- This part holds a temperature sensor in the rear wall of a heated cleaning tank and keeps it dry. One copy takes the bath's Pt100, the other a 90 °C safety cut-out.
- Datum: the wall's wet face, at the centre of the hole.
- The wall is 1.5 mm stainless steel with an 18.3 mm hole, 67 mm above the tank floor. The joint is permanent and leak-tight.
- Each sensor is a sleeve 6 mm in diameter and 20 mm long, pushed in from the dry side with heat paste and sealed at the mouth. Its leads leave to the rear.
- The Pt100 serves a control loop that holds the bath within 1 °C.
- Room: 20 mm into the tank and 45 mm behind the wall. The next fitting is centred 50 mm away.
- Deionised water or mild alkaline cleaner at up to 80 °C; the wet side is wiped by hand.
- Two per bath, 600 a year.

A blind bore keeps the sensor dry without a rubber seal, and a sensor can be changed with the tank full. The part is round throughout, so it is turned from bar. I chose 316L because it resists the liquid and its low carbon suits welding.

The 28 mm head lies on the wet face and covers the 18.3 mm hole by 4.85 mm all round. The weld runs round its edge and closes the gap behind it. The 18 mm shank locates in the hole.

The head is 1.5 mm thick at its edge and domed to 4 mm at the centre. The dome wipes clean, and it lets the bore run 2.5 mm past the wall's wet face. About 1.5 mm of steel then separates the sensor's tip from the bath.

The bore is 6.2 mm, which leaves 0.1 mm round the sleeve for heat paste. It is 16.5 mm deep, so 3.5 mm of sleeve stands out to be gripped and sealed.

The well alone does not give the Pt100 its 1 °C. Most of the sleeve sits behind the wall, in a shank with about 10 cm² in the cabinet's air. With the bath at 80 °C and that air at 35 °C, the shank loses about 0.4 W at 10 W/m²K. Water film and steel take roughly 3 °C per watt, so the sensor reads about 1.3 °C low, and less in a cooler bath. I have therefore asked the controller's designer to add a correction that rises in a straight line from next to nothing at 30 °C to about 1.3 °C at 80 °C. Both ends are set on each bath against a thermometer in the water, and again when the Pt100 is changed. Cabinet air 10 °C warmer or cooler then shifts the reading by 1.3 × 10 / 45 = 0.3 °C, which leaves 0.7 °C for the loop's own swing and for changes in the water film. So the well keeps its low dome, which wipes clean.

The model, in OpenSCAD:

```openscad
// Sensor well. A domed head, wet on +z, with a blind bore for a sensor.

$fn = 96;

WELL_D = 28;
WELL_EDGE = 1.5;
WELL_DOME = 2.5;
WELL_SHANK = 18;
WELL_L = 14;
WELL_BORE = 6.2;
WELL_DEEP = 16.5;
WELL_CROWN = (pow(WELL_D, 2) / 4 + pow(WELL_DOME, 2)) / (2 * WELL_DOME);

r = WELL_SHANK / 2;
top = WELL_EDGE + WELL_DOME;
dome_angle = asin(WELL_D / 2 / WELL_CROWN);
dome_steps = 24;
eps = 0.01;

module well_profile() {
    // The dome runs from the rim up to the axis.
    dome = [
        for (i = [dome_steps:-1:0])
            let (a = dome_angle * i / dome_steps)
            [WELL_CROWN * sin(a), top - WELL_CROWN * (1 - cos(a))]
    ];
    polygon(concat(
        [[0, -WELL_L], [r, -WELL_L], [r, 0], [WELL_D / 2, 0]],
        dome
    ));
}

difference() {
    rotate_extrude() well_profile();
    translate([0, 0, -WELL_L - eps])
        cylinder(d = WELL_BORE, h = WELL_DEEP + eps);
}
```
